- Fixed half of the hinge of an instrument's lid. The lid is pressed down on samples, which pulls this part upward with up to 148 N.
- Datum: hinge axis, mid-plane.
- Pin: 4 mm. The lid's knuckles and a balance spring take the middle 62 mm of it.
- Deck surface 10 below the axis; M4 screws from above at ±39, 12.5 forward, into steel under the deck.
- Steel back wall: rear face 1 forward of the axis; M4 nuts at ±22, 27.5 down.
- Between those nuts sits a cable socket with a 19 x 9.5 flange, centred 27.5 down, plugged from behind.
- The spring's leg presses down about 9 forward of the axis, with a moment of about 0.8 N m.
- Seen when the lid is open; wiped with ethanol.
- 3,000 a year.

The pull is upward, and screws through a plastic deck should not carry it alone. So the part grips two faces: a foot on the deck, and a tongue bent down the steel back wall, where two M4 screws take the pull crosswise.

It is 2 mm S355, laser-cut and bent, then painted black. The knuckles are curled from the same sheet, 13.6 mm long at each end, with the paint kept out of their bores. They hold the lid down against the pull and against the spring, which lifts it with 0.8 N m / 9 mm = 89 N. Each takes (148 + 89) / 2 = 119 N, which acts 8 mm from the end of the relief beside it: 119 x 8 / 9.1 mm³ = 105 MPa, under a third of the steel's yield of 355 MPa.

The middle 62.8 mm between the knuckles is left free for the lid's half and the spring, whose leg bears on the foot. Round-ended reliefs part the upward bends from the downward one, so that neither tears the other.

The tongue is forked by a 22 mm notch, which clears the cable socket's flange by 1.5 mm on each side. Screw holes are 5 mm, so deck and back wall need not agree exactly.

CAD program (CadQuery, mm):

```python
"""Hinge base. About the hinge's axis. It is screwed down on the deck, and by its tongue to the back wall."""

import cadquery as cq

SIDES = (-1, 1)


def pairs(x, *others):
    """Places left and right of the middle."""
    return [(s * x, other) for other in others for s in SIDES]


M4_WIDE = 5
BACK = 163
TOP = 191
HINGE_SCREWS, TONGUE_SCREWS = pairs(39, 151.5), pairs(22, 173.5)
SOCKET = (0, TONGUE_SCREWS[0][1])
SOCKET_CUT = (16, 6.5)
HINGE_Y = 164
HINGE_Z = 201
KNUCKLE_R = 2.1
CURL = 285
BASE_X = 45
BASE_Y = 146
BASE_T = 2
LEAF_X = 31
KNUCKLE_GAP, TONGUE_X, TONGUE_Z = 0.4, 29.4, 167  # the base has a forked tongue down the back


def slab(length, width, h):
    """A block with its root on z = 0."""
    return cq.Workplane("XY").box(length, width, h, centered=(True, True, False))


def bent(width, t, start, corner, end):
    """Sheet along a middle line with a square corner, bent to an inside radius of one thickness."""
    (y0, z0), (y, _), (_, z1) = start, corner, end
    way = 1 if z1 > z0 else -1
    return (
        cq.Workplane("YZ")
        .moveTo(y0, z0 - way * t / 2)
        .lineTo(y - 1.5 * t, z0 - way * t / 2)
        .tangentArcPoint((y + t / 2, z0 + way * 1.5 * t), relative=False)
        .lineTo(y + t / 2, z1)
        .lineTo(y - t / 2, z1)
        .lineTo(y - t / 2, z0 + way * 1.5 * t)
        .tangentArcPoint((y - 1.5 * t, z0 + way * t / 2), relative=False)
        .lineTo(y0, z0 + way * t / 2)
        .close()
        .extrude(width / 2, both=True)
    )


def knuckle(width, t, end):
    """Sheet curled round a pin on the x axis."""
    return (
        cq.Workplane("XY")
        .moveTo(0, KNUCKLE_R + t / 2)
        .rect(width, t)
        .revolve(CURL, (0, 0, 0), (1, 0, 0))
        .rotate((0, 0, 0), (1, 0, 0), end - CURL)
    )


foot, upright, tongue, inner = TOP + BASE_T / 2 - HINGE_Z, -KNUCKLE_R - BASE_T / 2, BACK + BASE_T / 2 - HINGE_Y, LEAF_X + KNUCKLE_GAP

base = (
    bent(2 * BASE_X, BASE_T, (BASE_Y - HINGE_Y, foot), (upright, foot), (upright, 0))
    .cut(slab(2 * inner, 5 * BASE_T, 12).translate((0, -KNUCKLE_R, TOP - HINGE_Z)))
    .union(bent(2 * TONGUE_X, BASE_T, (BASE_Y - HINGE_Y, foot), (tongue, foot), (tongue, TONGUE_Z - HINGE_Z)))
    .copyWorkplane(cq.Workplane("XY"))
    .pushPoints(pairs((inner + TONGUE_X) / 2, -KNUCKLE_R - 2.5 * BASE_T))
    .hole(inner - TONGUE_X)  # round ends of the reliefs
    .cut(
        slab(SOCKET_CUT[0] + 6, 2 * BASE_T, SOCKET[1] + SOCKET_CUT[1] - TONGUE_Z)
        .translate((0, tongue, TONGUE_Z - HINGE_Z))
    )
    .copyWorkplane(cq.Workplane("XZ", origin=(0, tongue - BASE_T, 0)))
    .pushPoints([(x, z - HINGE_Z) for x, z in TONGUE_SCREWS])
    .hole(M4_WIDE)
)

for s in SIDES:
    base = base.union(knuckle(BASE_X - inner, BASE_T, 180).translate((s * (BASE_X + inner) / 2, 0, 0)))

result = (
    base.copyWorkplane(cq.Workplane("XY"))
    .pushPoints([(x, y - HINGE_Y) for x, y in HINGE_SCREWS])
    .hole(M4_WIDE)
)
```
